The knuckle carries a robot car's front right wheel and turns it for steering. Datum: where the kingpin axis crosses the wheel's axle, in mm.

- Kingpins: 4.42 journals, 3.5 long, on thrust faces 13.6 below and 9.4 above.
- Two 685 bearings (5 × 11 × 5), inboard faces 2 inboard and 5 outboard.
- Tie-rod ball: 25 ahead, 8.5 inboard, 9.1 below. Drag-link ball, for the mirrored left hand: 21 ahead, 8.5 inboard, 3.3 above. Each ball's seat is 3.3 from its centre.
- Hexagonal standoffs, 4.7 across flats, 7.5 inboard: one level with the axis, one 9.7 behind.
- The rear standoff must stop the steering at 23°.
- Loads: 18 N at the wheel, 29.7 outboard; up to 140 N from a link against the stop.
- Dry and dusty, no grease; 2,000 a year.

Bearing seats, arm, stop and pivots all lie close together, so I mould them as one piece in glass-filled nylon, which also runs dry on the pins.

The barrel is 16 mm in diameter, leaving 2.5 mm round the bearings, with a shoulder between their seats. Its inboard end stops at 3.2 mm to pass the standoff at lock. The 8.5 mm kingpin bosses leave 0.4 mm of end float. Their bores are cored at 4.2 mm and reamed to 4.5 mm in one jig, so they line up. The lower bore is blind, which keeps the barrel's wall whole above it.

The ball seats make the arm 5.8 mm deep at its screws. Behind them it thins to a 4.2 mm web, which sweeps into the barrel with R12 and has R3 above and below. The stop lug has R2 at its root. The 140 N case leaves little margin, so I would load-test it.

CAD program (build123d, mm):

```python
"""Right knuckle."""

from functools import cache
from math import cos, radians, sin, sqrt
from build123d import *

TYRE_D = 85  # over the spikes
AXLE_Z = TYRE_D / 2
STEER_STOP = 23
THICK = 1.9
LEAD_IN = 0.3
BASE_Z = 26
BASE_TOP = BASE_Z + THICK
KINGPIN_Y, STANDOFF_Y, STANDOFF_PITCH = 48, 40.5, 9.7
STANDOFF_L = 25
STANDOFF_AF = 4.7
KINGPIN_PLATE_Z = BASE_TOP + STANDOFF_L
KINGPIN_FLANGE_H = 1
PIVOT_HOLE = 4.5
PIVOT_DEPTH, PIVOT_POINT = 4.5, 1.3  # the lower bore is blind and ends in the drill's point, so the barrel's wall is whole above it
KINGPIN_PLAY = 0.4  # under the knuckle, which the car's weight holds against the upper flange
BEARING_W = 5
BEARING_YS = (-2, 5)  # inboard face of each bearing
BARREL_D, BARREL_IN, BARREL_OUT, BARREL_NOSE = 16, -3.2, BEARING_YS[1] + BEARING_W, 1.2
SHOULDER_D, SEAT_D = 9.4, 10.98  # a push fit; shoulder, axle head and coupling locate the bearings
PIVOT_D = 8.5  # bosses round the kingpins
PIVOT_LOW = BASE_TOP + KINGPIN_FLANGE_H + KINGPIN_PLAY - AXLE_Z
PIVOT_HIGH = KINGPIN_PLATE_Z - KINGPIN_FLANGE_H - AXLE_Z
ARM_WEB, ARM_H, ARM_W, ARM_BOSS_D = 4.2, 5.8, 6.4, 7  # the arm hangs below the axle's plane, and is deeper at its screws
ARM_IN, DRAG_ARM, TIE_ARM = 8.5, 21, 25  # ball studs: inboard and ahead of the kingpin
ARM_ROOT = (BARREL_IN, 8)  # its edges where it leaves the barrel
ARM_KNEE, ARM_KNEE_R, ARM_FILLET = 10, 12, 3  # its inner edge sweeps out of the barrel's face, and its root is rounded above and below
STUD_PILOT = 2  # the link screws form their own thread
STOP_END, STOP_TIP, STOP_ROOT, STOP_H = 13.5, 2.5, 6, 4  # the lock stop, a lug that meets the rear standoff before the outer tyre meets the bumper
STOP_FILLET = 2  # at the root of the face that meets the standoff
STOP_FACE = STANDOFF_PITCH * sin(radians(STEER_STOP)) - (KINGPIN_Y - STANDOFF_Y) * cos(radians(STEER_STOP)) + STANDOFF_AF / sqrt(3)
DRAFT = 1
UP = (Align.CENTER, Align.CENTER, Align.MIN)


@cache
def make_right_knuckle(pivot_hole=PIVOT_HOLE):
    r, tip = BARREL_D / 2, ARM_W / 2
    with BuildPart() as knuckle:
        with BuildSketch(mode=Mode.PRIVATE) as arm:  # steering arm
            Polygon((0, ARM_ROOT[0]), (0, ARM_ROOT[1]), (-r, ARM_ROOT[1]), (-DRAG_ARM - 2, tip - ARM_IN), (-TIE_ARM, tip - ARM_IN),
                    (-TIE_ARM, -tip - ARM_IN), (-DRAG_ARM + 1, -tip - ARM_IN), (-ARM_KNEE, ARM_ROOT[0]), align=None)
            fillet(arm.vertices().sort_by_distance((-ARM_KNEE, ARM_ROOT[0]))[0], ARM_KNEE_R)
            with Locations((-TIE_ARM, -ARM_IN)):
                Circle(tip)
        for way, depth in ((-1, ARM_H), (1, ARM_FILLET)):
            extrude(arm.sketch, depth, dir=(0, 0, way), taper=DRAFT)
        with BuildSketch(Plane.XZ) as root:  # its top and its underside curve into the barrel
            Rectangle(TIE_ARM + ARM_W, ARM_H, align=(Align.MAX, Align.MIN))
            with Locations((0, -ARM_WEB)):
                Rectangle(ARM_KNEE, ARM_H, align=Align.MAX)
            Circle(r, mode=Mode.SUBTRACT)
            fillet([root.vertices().sort_by_distance((-r, z))[0] for z in (0, -ARM_WEB)], ARM_FILLET)
        extrude(amount=BARREL_D, both=True, mode=Mode.SUBTRACT)
        with BuildSketch(Plane.XY.offset(-ARM_H)):  # thinned to a web behind the screws' boss
            with Locations((-DRAG_ARM, -ARM_IN)):
                Rectangle(DRAG_ARM - ARM_KNEE, 2 * BARREL_D, align=(Align.MIN, Align.CENTER))
                Circle(ARM_BOSS_D / 2, mode=Mode.SUBTRACT)
        extrude(amount=ARM_H - ARM_WEB, dir=(0, 0, 1), mode=Mode.SUBTRACT)
        with BuildSketch():  # barrel
            Polygon((0, BARREL_IN), (r, BARREL_IN), (r, BARREL_OUT - BARREL_NOSE), (r - BARREL_NOSE, BARREL_OUT), (0, BARREL_OUT), align=None)
        revolve(axis=Axis.Y)
        for end in (PIVOT_LOW, PIVOT_HIGH):  # kingpin bosses
            with BuildSketch():
                Circle(PIVOT_D / 2)
            extrude(amount=end, taper=DRAFT)
        for way in (-1, 1):  # lock stop
            with BuildSketch():
                Polygon((r - 1, STOP_FACE - STOP_FILLET), (STOP_END, STOP_FACE - STOP_FILLET), (STOP_END, STOP_FACE + STOP_TIP), (r - 1, STOP_FACE + STOP_ROOT), align=None)
                with Locations((r, STOP_FACE)):
                    RectangleRounded(STOP_END, STOP_END, STOP_FILLET, align=(Align.MIN, Align.MAX), mode=Mode.SUBTRACT)
            extrude(amount=STOP_H / 2, dir=(0, 0, way), taper=DRAFT)
        add(knuckle_bore(), mode=Mode.SUBTRACT)
        for end, turn, depth in ((PIVOT_LOW, 180, PIVOT_DEPTH), (PIVOT_HIGH, 0, PIVOT_HIGH)):
            with Locations(Location((0, 0, end), (turn, 0, 0))):
                CounterSinkHole(pivot_hole / 2, PIVOT_HOLE / 2 + LEAD_IN, depth, 90)
        with Locations((0, 0, PIVOT_LOW + PIVOT_DEPTH)):
            Cone(pivot_hole / 2, 0, PIVOT_POINT, align=UP, mode=Mode.SUBTRACT)
        with Locations((-DRAG_ARM, -ARM_IN, 0), Location((-TIE_ARM, -ARM_IN, -ARM_H), (180, 0, 0))):  # each led in from its ball's side
            CounterSinkHole(STUD_PILOT / 2, STUD_PILOT / 2 + LEAD_IN, ARM_H, 90)
    return knuckle.part


def knuckle_bore():
    # Two seats for 685 bearings, with lead-ins and a shoulder between them
    seat, inner, outer = SEAT_D / 2, BEARING_YS[0] + BEARING_W, BEARING_YS[1]
    with BuildPart(mode=Mode.PRIVATE) as bore:
        with BuildSketch():
            Polygon((0, BARREL_IN - 2), (seat + LEAD_IN, BARREL_IN - 2), (seat + LEAD_IN, BARREL_IN), (seat, BARREL_IN + LEAD_IN), (seat, inner), (SHOULDER_D / 2, inner),
                    (SHOULDER_D / 2, outer), (seat, outer), (seat, BARREL_OUT - LEAD_IN), (seat + LEAD_IN, BARREL_OUT), (0, BARREL_OUT), align=None)
        revolve(axis=Axis.Y)
    return bore.part


result = make_right_knuckle()
```
